We need a seal between the flat top plate of a drive module and the open body below it, to IP43. The plate is screwed down once and seldom lifted.

The gap is 1 mm. The seal rests on a plastic rim, 3 mm wide, along both sides and the rear, and on an iron ledge across the front. With y from the plate's front edge, the ledge runs from 60.7 to 64 and the rim's rear face is at 199. In front of the ledge the iron stands 1 mm higher and meets the top plate. The top plate ends at y 198, with its rear corners cut off by 3 mm. The rim's outer half width follows an arc through x/y 64.5/0, 77.5/56 and 67.5/110, then narrows evenly to 66.5 at the rear. A metal plate fills the middle, flush with the top plate: half width 70.5 at y 66, 69.8 at y 90 and 63 from y 146, where two arms at x 51.5 to 63 run back to the rim at y 196. The arms' corners are rounded to 1.5 mm. Nothing may lie on it, nor on the higher iron in front of the ledge.

A closed loop cut from sheet foam has no joint to leak, and a steel rule die cuts it in one stroke. Foam also suits a plastic rim, which a hard seal would bend.

The sheet is 1.5 mm thick, so the 1 mm gap squeezes it by a third. The band is 3.8 mm wide, and narrows to 3.3 mm beside the metal plate's rear arms and 2.8 mm behind them. Along the rest of the sides it stands 0.3 mm outside the rim and 0.5 mm inside it, which covers the 3 mm wall even if the gasket is stuck on slightly off. At the rear the top plate ends 1 mm short of the rim's outer face, and the foam leaves the inner 0.5 mm of the wall free, so it is squeezed on only 1.5 mm of the wall, and on 1.4 mm at the cut corners.

The inner edge has to miss the metal plate. At y 90 the rim's half width is 73.9 mm, so the foam ends at 70.3 mm, about 0.5 mm clear. At the two rear arms a band of full width would miss this: the foam would overlap the metal by 0.5 mm at their ends, and clear their outer sides by less than 0.1 mm. There is no gap over the metal, so foam caught there would hold the top plate off it. The inner edge therefore runs at y 196.5 behind the arms and at x 63.5 beside them, with a corner radius of 2 mm, which keeps it 0.5 mm clear. Between the arms it runs straight on, as a steel rule is hard to bend round a step of 1 mm. How the plate beds there is to be tested. At the front a band from y 60.7 would cover the whole iron ledge, but it would touch the higher iron with no play, and a gasket stuck on slightly too far forward would be trapped under the plate. The band therefore starts at y 61.2, which still covers 2.8 mm of the ledge, and ends at y 65, 1 mm short of the metal plate. An adhesive face holds it to the top plate during assembly.

The model, in build123d:

```python
"""Gasket. A closed loop under the plate: on the plastic rim, and across the iron ledge at the front."""

from build123d import *

PLATE_L = 198
PLATE_SIDE = [(64.5, 0), (77.5, 56), (67.5, 110)]
PLATE_REAR = 66.5
GASKET_T = 1.5
GASKET_W = 3.8
GASKET_LIP = 0.3
JOINT_Y = 62
BROW_Y = 199
JOINT_GAP = 1.3
FRONT_PLAY = 0.5  # between the band and the higher iron
ARM_EDGE, ARM_CORNER = (63.5, 196.5), 2  # inner edge round the metal plate's rear arms: half width and y, and corner radius


def across(y):
    """The upright plane at y, parallel to the plate's front edge; its normal points to -y."""
    return Plane.XZ.offset(-y)


def plate_outline(rear=PLATE_L):
    with BuildSketch() as outline:
        with BuildLine():
            ThreePointArc(*PLATE_SIDE)
            Polyline(PLATE_SIDE[2], (PLATE_REAR, rear), (0, rear), (0, 0), PLATE_SIDE[0])
        make_face()
        mirror(about=Plane.YZ)
    return outline.sketch


rim = plate_outline(BROW_Y).split(across(JOINT_Y - JOINT_GAP + FRONT_PLAY + GASKET_LIP), Keep.BOTTOM).wire()
with BuildPart() as gasket:
    with BuildSketch():
        add(Face(rim.offset_2d(GASKET_LIP, Kind.INTERSECTION)))
        add(Face(rim.offset_2d(GASKET_LIP - GASKET_W, Kind.INTERSECTION)), mode=Mode.SUBTRACT)
        with Locations((0, ARM_EDGE[1])):  # room for the arms
            RectangleRounded(2 * ARM_EDGE[0], PLATE_L / 2, ARM_CORNER, align=(Align.CENTER, Align.MAX), mode=Mode.SUBTRACT)
    extrude(amount=GASKET_T)

result = gasket.part
```
